The cap closes the rear of a 13 mm gearmotor over its sensor board and lets the flat lead out. Its datum is the mouth, where it meets the motor's 13 mm shell.

A round polymer spigot, 11.1 mm across, enters it by 4.3 mm and is bonded there. On the spigot lies a 10.8 mm circuit board whose back is at 5.1 mm. Spigot and board both have a 1.4 mm notch at the bottom, so that they can be clocked to the cap. The lead is soldered to the board's back, bends there with a 1 mm radius and leaves along the axis; it is 7.3 mm across its widest point. After bonding, stiff resin is injected behind the board by a needle from outside. The cap may be knocked with 50 N across it. Outside, 15 mm diameter is free. 5,000 a year, used indoors.

A thin insulating cup with a key and ribs suits injection moulding at 5,000 a year, and PA6 is tough enough for knocks. The walls are about 0.9 mm with 0.5° of draft. The widest line, 13.1 mm, lies 1.1 mm behind the mouth, and the mould parts there.

The 11.3 mm bore leaves 0.1 mm all round the spigot at the mouth for glue. A 1.2 mm key along the bottom enters the 1.4 mm notches and sets the lead's direction. Four ribs end at 5.4 mm, 0.3 mm behind the board, so they back it up without pressing on it.

The cap is 9.3 mm long with a 1 mm end wall. That leaves 3.2 mm behind the board for the lead's bend and the resin. One slot, 8.6 × 3.2 mm, passes both the lead and the filling needle, and its inner edge is chamfered so the lead threads through.

CAD program (CadQuery, mm):

```python
"""Rear cap. Widest at its parting line, a little behind the mouth; ribs inside back the board, and the slot has a lead-in for the flex."""

import math
import cadquery as cq

GEARHEAD_L = 24.2
RING_L = 1.4
MOTOR_L = 34.6
CAP_D, CAP_L, CAP_R = 13.1, 9.3, 0.7
EDGE = 0.1  # how far either side of its place the slot's inner edge is looked for
LEAD = 0.3  # lead-in on the slot's inner edge
SMALL_LEAD = 0.15  # lead-in at the bore's mouth
DRAFT, BLEND = 0.5, 0.3  # degrees of draft and inside radius on mouldings
SENSOR_T = 1.4
YOKE_T = 0.6
YOKE_CLEAR = 0.7
HALL_H = 1.1
HALL_GAP = 0.5
BOARD_T = 0.8
KEY_D = 1.2
KEY_L = 7
CAP_MOUTH_D, CAP_WAIST_L = 12.9, 1.1
CAP_BORE, CAP_END_T = 11.3, 1
CAP_RIBS, RIB_T, RIB_DEPTH, RIB_CLEAR, RIB_BORE = 4, 0.6, 0.8, 0.3, 10.1
CAP_SLOT = (8.6, 3.2)  # passes the flex, and the needle that fills the cap
MOTOR_AT = GEARHEAD_L + RING_L
CAP_AT = MOTOR_AT + MOTOR_L
YOKE_AT = CAP_AT + YOKE_CLEAR
ROTOR_END_AT = YOKE_AT + YOKE_T + SENSOR_T
BOARD_AT = ROTOR_END_AT + HALL_GAP + HALL_H
BOARD_BACK_AT = BOARD_AT + BOARD_T


def lean(length):
    """What the draft takes off a wall over that length."""
    return length * math.tan(math.radians(DRAFT))


step, floor = BOARD_BACK_AT + RIB_CLEAR - CAP_AT, CAP_L - CAP_END_T
end_d = CAP_D - 2 * lean(CAP_L - CAP_WAIST_L)

cap = (
    cq.Workplane("XZ")
    .polyline([
        (0, floor), (CAP_BORE / 2 - lean(floor), floor), (CAP_BORE / 2, 0), (CAP_MOUTH_D / 2, 0),
        (CAP_D / 2, CAP_WAIST_L), (end_d / 2, CAP_L), (0, CAP_L),
    ])
    .close()
    .revolve(360, (0, 0, 0), (0, 1, 0))
)
cap = cap.faces(">Z").edges().fillet(CAP_R)
cap = cap.faces("|Z").faces(">Z[-2]").edges().fillet(BLEND)
cap = cap.faces("<Z").edges(cq.selectors.RadiusNthSelector(0)).chamfer(SMALL_LEAD)

rib_lean = 2 * lean(floor - step)
rib = (
    cq.Workplane("XY", origin=((RIB_BORE + RIB_DEPTH) / 2, 0, step))
    .rect(RIB_DEPTH - rib_lean, RIB_T - rib_lean)
    .workplane(offset=floor - step)
    .rect(RIB_DEPTH, RIB_T)
    .loft(ruled=True)
)
for i in range(CAP_RIBS):
    cap = cap.union(rib.rotate((0, 0, 0), (0, 0, 1), (i + 0.5) * 360 / CAP_RIBS))

key = cq.Solid.makeCone(KEY_D / 2 - lean(KEY_L), KEY_D / 2, KEY_L, pnt=cq.Vector(0, -CAP_BORE / 2, floor - KEY_L))
cap = cap.union(cq.Workplane(obj=key))

slot = cq.Workplane("XY", origin=(0, 0, floor)).slot2D(*CAP_SLOT).extrude(CAP_END_T)
cap = cap.cut(slot)
slot_x, slot_y = CAP_SLOT[0] / 2 + EDGE, CAP_SLOT[1] / 2 + EDGE
cap = cap.edges(
    cq.selectors.BoxSelector((-slot_x, -slot_y, floor - EDGE), (slot_x, slot_y, floor + EDGE), boundingbox=True)
).chamfer(LEAD)

result = cap
```
